We need the small gear that takes torque from one wheel in a servo and passes it to the next. It turns on a fixed, hardened pin of 1.98 mm. Datum: the thrust face at the pin's foot, z up along the pin.

The wheel that drives it surrounds the pin as a hat. The hat's crown lies at z = 0.1 to 1.7 and can be pierced to suit; the two must turn as one. The driven wheel has 34 teeth, module 0.4, shift −0.69, stands 8.7 mm away at z = 2.05 to 4.45, and must turn 3.4 times slower. A bush flange closes the space at z = 4.7, and about 0.2 mm of end play is wanted.

At stall it receives 0.26 N·m; it runs at about 1,100 rpm, greased. The shop cannot grind a 2 mm bore. Quantity: 30,000 a year.

With 34 teeth opposite and a ratio of 3.4, this gear has 10. So few teeth would be undercut, so they are shifted by +0.45. That also thickens the roots, which carry about 120 N at stall. The root circle is 3.36 mm, leaving 0.68 mm of steel round the 2 mm bore.

It is hobbed from case-hardening steel and cased, because the teeth both carry load and wear. The bore stays as reamed, with 0.02 mm of play on the pin.

Over the lowest 1.7 mm the teeth are turned down to 4.4 mm. These stubs enter a matching hole in the hat's crown and key the two together; the full teeth above form a shoulder against the crown. No separate key or spline has to be cut.

The length of 4.5 mm leaves 0.2 mm of end play under the bush.

The model, in CadQuery:

```python
"""Second pinion."""

import math
import cadquery as cq

PINION_2 = (0.4, 10, 0.45)
PRESSURE_ANGLE, TIP_CUT = 20, 0.1  # the pinions' tips are shortened by a tenth of the module, which leaves them a land
BACKLASH = 0.02  # off each gear
STUB_D = 4.4  # the pinion's end is turned down to stub teeth that key it in its wheel
BORE_D = 2
HAT_Z = 8.1
PINION_TOP_Z = 10.9
TOWER_Z = 6.4


def polar(r, degrees):
    return r * math.cos(math.radians(degrees)), r * math.sin(math.radians(degrees))


def tip_d(gear):
    module, teeth, shift = gear
    return module * (teeth + 2 + 2 * shift - (2 * TIP_CUT if shift > 0 else 0))


def root_d(gear):
    module, teeth, shift = gear
    return module * (teeth - 2.5 + 2 * shift)


def toothed(gear):
    """Involute teeth with round roots; the first tooth points along +x."""
    module, teeth, shift = gear
    involute = lambda a: math.tan(a) - a
    alpha = math.radians(PRESSURE_ANGLE)
    base, root, tip = module * teeth / 2 * math.cos(alpha), root_d(gear) / 2, tip_d(gear) / 2
    on_pitch = (math.pi / 2 + 2 * shift * math.tan(alpha) - BACKLASH / module) / teeth + involute(alpha)
    half = lambda r: math.degrees(on_pitch - involute(math.acos(min(base / r, 1))))
    foot = root + module / 4
    radii, pitch = [foot + (tip - foot) * k / 4 for k in range(5)], 360 / teeth
    outline = cq.Workplane("XY").moveTo(*polar(foot, -half(foot)))
    for k in range(teeth):
        mid = k * pitch
        outline = (
            outline
            .spline([polar(r, mid - half(r)) for r in radii[1:]], includeCurrent=True)
            .threePointArc(polar(tip, mid), polar(tip, mid + half(tip)))
            .spline([polar(r, mid + half(r)) for r in radii[-2::-1]], includeCurrent=True)
            .threePointArc(polar(root, mid + pitch / 2), polar(foot, mid + pitch - half(foot)))
        )
    return outline.close()


def stubbed(gear, stub_l, length):
    """A pinion's teeth, turned down to stubs at the lower end."""
    ring = cq.Workplane("XY").circle(tip_d(gear)).circle(STUB_D / 2).extrude(stub_l)
    return toothed(gear).extrude(length).cut(ring)


gear = PINION_2
stub_l = HAT_Z - TOWER_Z
length = PINION_TOP_Z - TOWER_Z

result = (
    stubbed(gear, stub_l, length)
    .faces(">Z").workplane(origin=(0, 0, 0)).hole(BORE_D)
    .edges("%CIRCLE").filter(lambda e: abs(e.radius() - BORE_D / 2) < 0.001).chamfer(0.1)
)
```
